We need a running surface for the guide rollers of a toggle clamp, 3,000 a year, two per clamp. Each lies in one half of a split aluminium head. Take x from the seam and y along the travel. An 8 mm wide, 18 mm roller covers x 3.95 to 11.95. It rolls from y 55 to 105 and presses with 4.2 kN at y 105. Its axis runs 12.7 mm above the floor of the slot, and the running face must lie 9 mm below that axis.

The slot ends at a wall at x 15 and runs from y 44.4 to 114.8. Ledges at both ends stand 3.66 mm above its floor. The other half holds a second strip, facing this one across the seam. A steel flag, 3 mm either side of the seam, passes at this level as far as y 84. The strip must not creep toward the seam. The head is greased once, for life.

A roller line contact at 4.2 kN reaches about 1,500 MPa, so the face must be hard: O1, hardened to 60 HRC. It is laser-cut from plate and ground on both faces. With both faces alike, the strip turns over to serve the other half, and one shape covers all 3,000.

The thickness is 12.7 − 9 = 3.7 mm, which is 0.04 mm tight under the ledges, so these grip the ends. The length of 67.2 mm reaches under both. An 11 mm width, from x 4 to 15, supports the roller and stays 1 mm clear of the flag.

From y 88 on, past the flag's reach, a foot widens the strip to 0.2 mm from the seam. The two feet face each other across 0.4 mm, so neither strip can walk out. The inner corner at the foot has a 2 mm radius, against cracking in the quench.

The part in CadQuery (millimetres):

```python
"""Track strip. Hard strip under a roller, turned over on the left; the two feet meet at the seam, so that neither can walk out"""

import cadquery as cq

CLEVIS_HALF = 14.5
TRACK_FROM = 46
TRACK_TO = 113.2
TRACK_T = 3.7
TRACK_W = 11
TRACK_FOOT_FROM, TRACK_FOOT_GAP, TRACK_FOOT_R = 88, 0.4, 2
CLEVIS_ROOM = 0.5
CHANNEL_DEPTH = CLEVIS_HALF + CLEVIS_ROOM

TRACK_OUTLINE = [(CHANNEL_DEPTH, TRACK_FROM), (CHANNEL_DEPTH, TRACK_TO), (TRACK_FOOT_GAP / 2, TRACK_TO),
                 (TRACK_FOOT_GAP / 2, TRACK_FOOT_FROM), (CHANNEL_DEPTH - TRACK_W, TRACK_FOOT_FROM),
                 (CHANNEL_DEPTH - TRACK_W, TRACK_FROM)]

track = (
    cq.Workplane("XY")
    .polyline(TRACK_OUTLINE)
    .close()
    .extrude(TRACK_T / 2, both=True)
    .edges(cq.selectors.NearestToPointSelector((CHANNEL_DEPTH - TRACK_W, TRACK_FOOT_FROM, 0)))
    .fillet(TRACK_FOOT_R)
)

result = track
```
